The stick of a small play excavator, the link between boom and bucket, is a welded box. Design the wall that closes its front and its top.

The origin is the pin that joins stick and boom; x runs rearward, z up along the stick. The two side plates stand 54 mm apart inside, with their front edge at x -133 and their top edge at z 150. The rear wall's inner face reaches the top at x -101. At the lower end sits a bearing tube, 45 mm across, centred on x -110.5, z -602.

Two lugs for the bucket's cylinder are welded to the front from z -53 to 35, with outer faces 38 mm apart. Their pin lies 64 mm ahead of the wall and takes 2,260 N along the stick. Two more on top take 1,190 N. Rain must stay out, and hands touch the edges. 40 a year.

One folded plate closes both faces, so the box's front top corner needs no weld. It is S235, laser-cut and bent once through 90° with an inner radius of 4 mm. The front leg is 741 mm long and the top leg 32, which ends at the rear wall's inner face, where the closing weld joins them.

It is 54 mm wide and fits between the side plates. The lower end stops 0.1 mm short of the bearing tube, for the weld there.

The lugs set the thickness. Their pull gives 2,260 x 0.064 = 145 Nm, at most 56 N per millimetre of each lug. The wall hands that over the 8 mm to the side plate: with both edges of that strip held, 56 x 8 / 2 = 224 Nmm per millimetre, or about 150 MPa in 3 mm, and 235 is the limit. A 2 mm wall would see more than 330.

Its long edges are broken by 0.3 mm.

The part in CadQuery (millimetres):

```python
"""Stick front."""

import math
import cadquery as cq

SHEET = 3
BEND_R = 4
EDGE_BREAK = 0.3  # brushed on the large blanks that a hand meets
TIP_BOSS = 45
ARM_W = 60
STICK_FRONT = -133
STICK_TOP = 150
STICK_TOP_REAR = -100
STICK_TIP = (STICK_FRONT + TIP_BOSS / 2, -602)

BOX_W = ARM_W - 2 * SHEET
TIP_GAP = math.sqrt((TIP_BOSS / 2) ** 2 - (TIP_BOSS / 2 - SHEET) ** 2) + 0.1

rear = STICK_TOP_REAR - 1
bottom = STICK_TIP[1] + TIP_GAP
bend_x = STICK_FRONT + SHEET + BEND_R
bend_z = STICK_TOP - SHEET - BEND_R

front = (
    cq.Workplane("XZ")
    .moveTo(rear, STICK_TOP)
    .lineTo(bend_x, STICK_TOP)
    .tangentArcPoint((STICK_FRONT, bend_z), relative=False)
    .lineTo(STICK_FRONT, bottom)
    .lineTo(STICK_FRONT + SHEET, bottom)
    .lineTo(STICK_FRONT + SHEET, bend_z)
    .tangentArcPoint((bend_x, STICK_TOP - SHEET), relative=False)
    .lineTo(rear, STICK_TOP - SHEET)
    .close()
    .extrude(BOX_W / 2, both=True)
)

# The edges at which two faces meet at an angle: all but the bend lines.
front = front.faces("|Y or <Z or >X").edges().chamfer(EDGE_BREAK)

result = front
```
